Purpose: to carry the spinning half of a drone motor and centre its propeller. Heights in mm from the motor's mounting face, propeller end up.

- Runs in two ball bearings of 2.00 bore, at 0 to 2.5 and 7.4 to 9.9, and must slide into them.
- Carries an aluminium hub with a 2.00 hole from 10.3 to 13.5. The hole's top 0.5 is widened to 2.4. The shaft goes in from above and must stay put.
- Centres the propeller, which sits on the hub at 13.5 and has a 1.5 bore, 4 deep. The propeller is screwed to the hub, so no drive torque passes through the shaft.
- Kept by a DIN 6799 1.5 clip, 0.4 thick, under a 0.2 shim below the lower bearing.
- Thrust is 3.5 N upward; speed up to 44,400 rpm. Propeller strikes try to bend it.
- Damp, dusty air. 8,000 a year.

Propeller strikes call for a hard shaft and damp air for a stainless one. Grade 420 is both: it is turned soft, then hardened and ground to size.

Each length has its own fit. The journal is 1.99 mm and slides into the bearings. Inside the hub the shaft grows to 2.01 mm, a 0.01 mm press fit, with a short cone to lead it in. Above that, a shoulder 2.3 mm across and 0.5 mm thick drops into the hub's recess. Thrust pulls the hub up against this shoulder, so holding it doesn't depend on the press fit.

On top a pilot of 1.48 mm, 3 mm long, centres the propeller. At the bottom a 1.5 mm groove takes the clip, with 0.05 mm of end play and 0.85 mm of shaft beyond it.

The groove is the thinnest place in the thrust's path: 3.5 N on 1.77 mm² is 2 MPa. Overall the shaft is 18 mm long.

CAD program (CadQuery, mm):

```python
"""Motor shaft."""

import cadquery as cq

LEAD_IN = 0.2
BELL_FLOOR = 10.3
SEAT_Z = 13.5
PRESS = 0.01
SHOULDER_D = 2.3
SHOULDER_T = 0.5
SHAFT_D, JOURNAL_D, PILOT_D, PILOT_PLAY, PILOT_H, SHAFT_END = 2, 1.99, 1.5, 0.02, 3, -1.5
SHIM_T = 0.2
END_PLAY = 0.05
CLIP_GROOVE = 1.5
CLIP_T = 0.4
CLIP_Z = -SHIM_T - CLIP_T

shaft = (
    cq.Workplane("XZ")
    .polyline([
        (0, SHAFT_END),
        (JOURNAL_D / 2, SHAFT_END),
        (JOURNAL_D / 2, BELL_FLOOR),
        ((SHAFT_D + PRESS) / 2, BELL_FLOOR + 2 * LEAD_IN),
        ((SHAFT_D + PRESS) / 2, SEAT_Z - SHOULDER_T),
        (SHOULDER_D / 2, SEAT_Z - SHOULDER_T),
        (SHOULDER_D / 2, SEAT_Z),
        ((PILOT_D - PILOT_PLAY) / 2, SEAT_Z),
        ((PILOT_D - PILOT_PLAY) / 2, SEAT_Z + PILOT_H),
        (0, SEAT_Z + PILOT_H),
    ])
    .close()
    .revolve(360, (0, 0), (0, 1))
    .faces("<Z or >Z")
    .edges()
    .chamfer(0.15)
)
clip_groove = (
    cq.Workplane("XY", origin=(0, 0, CLIP_Z - END_PLAY))
    .circle(SHAFT_D)
    .circle(CLIP_GROOVE / 2)
    .extrude(CLIP_T + END_PLAY)
)

result = shaft.cut(clip_groove)
```
